A stack of disc springs, 80 mm outside and 41 mm inside, decides at what force a tablet press gives way; this part passes up to about 38 kN from a 51108 thrust bearing, whose lower washer is 60 mm across, down to the outer edge of the top disc. It slides over a 40 mm rod inside a column of 81 mm bore, moving 30 mm as the preload is set and another 11 mm in an overload. The operator reads the preload through a 6 mm wide upright slot in the column, against a scale laid out for a mark 5.5 mm above the top disc. Annual quantity: 60, greased, in a dusty room.

The springs push up near 80 mm diameter and the bearing pushes down inside 60 mm, so the part is a thick ring that carries the load inward. It is turned from C45, with 10 mm of steel under the bearing and 13 mm outside it.

The outside is 80.6 mm. It is as wide as the top disc and still slides in the 81 mm column with 0.2 mm a side. The 40.2 mm hole clears the rod.

A recess 3 mm deep grips the bearing's lower washer with a light press fit. The washer then stays centred and still while the nut above turns, and the springs aren't dragged round.

The ring's edge is 13 mm tall, too much to serve as a pointer in the slot. A groove 1 mm wide and 0.8 mm deep, from 5 to 6 mm above the springs, gives one line to read.

The part in CadQuery (millimetres):

```python
"""Spring plate."""

import cadquery as cq

SEAT = 0.01  # allowance for a rolling bearing's fit; 1.5 times this comes off the recess
POINTER_Z = (5, 6)

z0, z1 = POINTER_Z
groove = (
    cq.Workplane("XY")
    .workplane(offset=z0)
    .circle(79 / 2 + 3)
    .circle(79 / 2)
    .extrude(z1 - z0)
)

result = (
    cq.Workplane("XY")
    .circle(80.6 / 2)
    .extrude(13)
    .edges("%CIRCLE")
    .chamfer(0.5)
    .cut(groove)
    .faces(">Z")
    .workplane(origin=(0, 0, 13))
    .cboreHole(40.2, 60 - 1.5 * SEAT, 13 - 10)  # M7, for the 51108 bearing
)
```
